Please design the fixed spindle for a guide roller on a rail-bound shuttle. Heights are from the flat steel bracket it stands on. The bracket has one M8 thread on the roller's axis. The roller is 22 mm tall and holds two 6001 ball bearings with 12 mm bores, one at each end, with a loose spacer between their inner rings. A 16 mm washer under the screw's head closes the stack from above. The roller must turn clear of the bracket by at least 2 mm. The inner rings are 17 mm across, and only they may be touched. Sideways load reaches 1.7 kN at the roller's mid-height. Rollers are replaced on site with a hex key. 600 pieces a year.

I make it a hollow post, so that a single M8 screw holds roller, post and bracket together and a hex key releases them all. The 8.4 mm bore passes the screw, and the 11.99 mm outside slides into the bearings.

A collar 3 mm high lifts the roller off the bracket. It is 16 mm across, so it touches only the inner ring and gives the post a broad foot. Above it the seat is 22 mm long, level with the top bearing.

The load acts 11 mm above the collar, where the thin ring begins: 1.7 kN x 11 mm = 19 N m. The ring has a section modulus of 129 mm3, which gives 145 MPa before the screw's clamping is added. An M8 screw of grade 8.8, fully tightened, clamps with about 17 kN; on the ring's 57 mm2 that adds 296 MPa, so the pressed side bears 441 MPa. Mild steel, at 235 MPa, is out of the question, and plain C45 yields at about 340 MPa as normalised bar, which is 100 MPa too little. So I make the post of 42CrMo4, bought quenched and tempered, with a yield strength of at least 650 MPa; that leaves about 200 MPa in hand. It is round throughout and is turned from the bar as bought, with no heat treatment afterwards.

CAD program (CadQuery, mm):

```python
"""Guide post, of 42CrMo4 bar bought quenched and tempered: the screw's clamping adds to the bending."""

import cadquery as cq

LEAD_IN = 0.5
GUIDE_W = 22
GUIDE_BEARING = (12, 28, 8)
GUIDE_COLLAR = 3

seat, top = GUIDE_BEARING[0] / 2 - 0.005, GUIDE_COLLAR + GUIDE_W
post = (
    cq.Workplane("XZ")
    .moveTo(4.2, 0)
    .lineTo(8 - 0.3, 0)
    .lineTo(8, 0.3)
    .lineTo(8, GUIDE_COLLAR)
    .lineTo(seat, GUIDE_COLLAR)
    .lineTo(seat, top - LEAD_IN)
    .lineTo(seat - LEAD_IN, top)
    .lineTo(4.2, top)
    .close()
    .revolve(360, (0, 0, 0), (0, 1, 0))
)

result = post
```
